A model-car tyre, 64 mm across and 30 mm wide with a 39 mm bore, draws the ball into a soccer robot, and this part joins it to a gearmotor. The motor's 8 mm shaft is flatted to 7 mm. Measured from the tyre's motor side, the shaft reaches 17 mm in, with the flat along all of that length. It turns at 1,400 rpm with up to 0.6 N m in either direction, and the ball can push on the tyre with 70 N. Worn tyres are changed by hand at the field. Build quantity is six a year.

The tyre should hold by its own stretch, so that it can be changed without tools. A 40 mm seat stretches its 39 mm bore by 2.6 %, and 0.6 N m asks for only 30 N of grip at that radius. The seat is as wide as the tyre, with 1 mm chamfers over which the rubber rolls on and off.

It is a plain turned piece of 6061 with an 8 mm reamed bore. One M5 set screw bears on the shaft's flat, so torque does not depend on friction alone. It sits 8 mm from the motor side, near the middle of the 17 mm of shaft. The thread runs through 16 mm of metal, so a long screw fits and ends just under the surface. The tyre then covers it, and has to be rolled off to reach it.

The outer face is dished, 34 mm across and 3 mm deep.

The model, in CadQuery:

```python
"""Dribbler rim."""

import cadquery as cq

BROAD_LEAD_IN = 1
TYRE_W = 30
RIM_D = 40
RIM_DISH = (34, 3)
SPINNER_SHAFT = 8
RIM_GRUB_Z = -7

rim = (
    cq.Workplane("XY")
    .circle(RIM_D / 2)
    .extrude(TYRE_W)
    .edges("%CIRCLE")
    .chamfer(BROAD_LEAD_IN)
    .faces(">Z")
    .workplane(origin=(0, 0, TYRE_W))
    .cboreHole(SPINNER_SHAFT, RIM_DISH[0], RIM_DISH[1])
)
grub = (
    cq.Workplane("XZ", origin=(0, 0, TYRE_W / 2 + RIM_GRUB_Z))
    .circle(5 / 2)
    .extrude(-RIM_D)
)

result = rim.cut(grub)
```
